- Leads spray mix from a tank's drain neck to the pump's suction hose, and carries the strainer.
- The neck points down; its mouth is 53.6 mm inside and 62 mm over the thread. A union cap screws onto it, with a 3 mm floor, a 23.5 mm hole and a thread core of 60.3 mm. The outlet is put in from the cap's open side.
- The strainer is a flat screen with a rubber rim, 58 mm outside, 50 mm inside and 2.5 mm thick. The rim is also the neck's gasket and works at 2.1 mm.
- Below, a hose elbow screws in with a G1/4 stud, 7 mm long, sealed by an O-ring on the end face.
- The cap drops 12.7 mm to come off. Outlet and strainer must then slide out sideways, still on their hose.
- Flow: 2 litres a minute. Farm chemicals.
- 200 a year.

To slide out sideways, nothing may reach up into the neck. The outlet is therefore a flat flange on a stem, turned from HDPE.

The flange is 60 mm in diameter, to pass the cap's 60.3 mm thread core, and 3 mm thick. A 1 mm lip round its edge, 57.8 mm inside, grips the 58 mm strainer so that it comes away with the outlet. The lip is lower than the squeezed rim, so the rubber meets the neck first.

A shallow dish, 48 mm wide and 1.5 mm deep, lets liquid through the whole screen and leads it to the bore. That bore is 11.8 mm, the tapping size for the G1/4 thread, and 2 litres a minute moves through it at only 0.3 m/s.

The 23 mm stem is 20.5 mm long. With 3 mm taken by the cap's floor, 17.5 mm is left for the cap's 12.7 mm drop. The thread is 10 mm deep for the 7 mm stud.

The part in build123d (millimetres):

```python
"""Tank outlet. Nothing of it enters the neck: with the cap let down, it slides out to the front on its hose, and the strainer with it."""

from build123d import *

UP, DOWN = (Align.CENTER, Align.CENTER, Align.MIN), (Align.CENTER, Align.CENTER, Align.MAX)
LEAD_IN = 0.4  # chamfer round the stem's lower end
TANK_WALL = 3  # the cap's floor is as thick; its underside is at z = 0, and the neck is above
OUTLET_D, OUTLET_L = 23, 17.5
OUTLET_FLANGE_D = 60
OUTLET_FLANGE_T = 3
OUTLET_SEAT_D, OUTLET_LIP, OUTLET_DISH_D, OUTLET_DISH = 57.8, 1, 48, 1.5  # a lip grips the strainer, and a dish drains it
OUTLET_BORE = 11.8
OUTLET_THREAD = 10
OUTLET_TOP = TANK_WALL + OUTLET_FLANGE_T
G14 = (13.16, 1.337)


def rod(d, z0, z1, mode=Mode.ADD):
    with Locations((0, 0, z0)):
        Cylinder(d / 2, z1 - z0, align=UP, mode=mode)


def rim(builder, d, z):
    """The round edges of this diameter at this height."""
    return [e for e in builder.edges().filter_by(GeomType.CIRCLE) if abs(e.radius - d / 2) < 1e-3 and abs(e.arc_center.Z - z) < 1e-3]


with BuildPart() as outlet:
    rod(OUTLET_D, -OUTLET_L, TANK_WALL)
    rod(OUTLET_FLANGE_D, TANK_WALL, OUTLET_TOP + OUTLET_LIP)
    rod(OUTLET_SEAT_D, OUTLET_TOP, OUTLET_TOP + OUTLET_LIP, Mode.SUBTRACT)
    chamfer(rim(outlet, OUTLET_D, -OUTLET_L), LEAD_IN)
    with Locations((0, 0, OUTLET_TOP)):
        Cone(OUTLET_BORE / 2, OUTLET_DISH_D / 2, OUTLET_DISH, align=DOWN, mode=Mode.SUBTRACT)
    Hole(OUTLET_BORE / 2)
    rod(G14[0], -OUTLET_L, OUTLET_THREAD - OUTLET_L, Mode.SUBTRACT)

result = outlet.part
```
